Please design the beam that holds one guide rail of a treatment gantry. It spans 1,024.2 mm between two posts of 50.8 mm square tube and is welded to both, on their centre line. Lengths are from its front end.

- On top, 25.4 above the centre line, a rail bar rests on shims. Its four M6 screws stand at 154.6, 349.6, 649.6 and 844.6.
- On the inner face, at mid-height, a belt tensioner takes M6 screws at 859.6 and 959.6.
- A bearing pad is welded to the inner face from 47 to 172. A shelf is welded below, out to the centre line, from 37 to 182 at most.

The carriage presses down with up to 300 N anywhere along the rail. The bar is levelled afterwards, but the bearer must not sag visibly under the moving load. It works outdoors in damp and fertiliser. The left and right bearers should be one piece; we need 60 a year.

A length of 50.8 mm square S235 tube puts its top face exactly where the shims need it and meets the posts flush. It is sawn square at both ends.

For stiffness I take the worst case, 300 N at mid-span with the ends free to turn. The tube then sags 0.09 mm, and the welded ends make it less. The wall is 6.35 mm because every screw goes into a blind tube: that gives M6 one diameter of thread without inserts.

The tensioner's two holes are tapped in both side faces. The same piece then fits left and right, and the spare pair stays empty.

The frame is galvanised after welding, so two 10.5 mm vents open downward, 20 mm from the ends. At 55 mm the widest shelf would half cover the front one, and the weld along the shelf's edge would close more of it, so acid and zinc could be trapped there. At 20 mm the front one ends at 25.3, almost 12 mm short of the shelf. The drainage there should still be watched at the first dip.

The part in FreeCAD (millimetres):

```python
"""Gantry bearer.

It is drawn along z from its front end, with its top toward -y.
The places below are the whole machine's: x across, y to the rear, z up.
"""

import FreeCAD as App
import Part
from FreeCAD import Vector

X, Y = Vector(1, 0, 0), Vector(0, 1, 0)
SIDES = (1, -1)
HEAVY = 6.35

TUBE, TUBE_R = 50.8, 7
TUBE_WALL = HEAVY
HALF = TUBE / 2
VENT, VENT_END = 10.5, 20  # for the zinc bath, clear of the shelf that is welded below
MID_PORTAL, REAR_PORTAL = 345, 1420
GANTRY_Y = 870
SEAT_STATIONS = (-345, -150, 150, 345)  # each long rail lies on a milled bar, levelled on laminated shims
RETURN_Y = 1280
THREAD = 6


def rounded_bar(width, radius, length):
    """A square bar along z with rounded corners."""
    bar = Part.makeBox(width, width, length, Vector(-width / 2, -width / 2, 0))
    corners = [e for e in bar.Edges if e.BoundBox.ZLength > length / 2]
    return bar.makeFillet(radius, corners)


start = MID_PORTAL + HALF
length = REAR_PORTAL - HALF - start

outside = rounded_bar(TUBE, TUBE_R, length)
inside = rounded_bar(TUBE - 2 * TUBE_WALL, TUBE_R - TUBE_WALL, length)
tube = outside.cut(inside)

drills = []
for z in (VENT_END, length - VENT_END):
    drills.append(Part.makeCylinder(VENT / 2, HALF, Vector(0, HALF / 2, z), Y))
for station in SEAT_STATIONS:
    z = GANTRY_Y + station - start
    drills.append(Part.makeCylinder(THREAD / 2, TUBE, Vector(0, 0, z), -Y))
for s in SIDES:
    # through both side walls
    z = RETURN_Y + s * 50 - start
    drills.append(Part.makeCylinder(THREAD / 2, 2 * TUBE, Vector(-TUBE, 0, z), X))

result = tube.cut(drills)
Part.show(result)
```
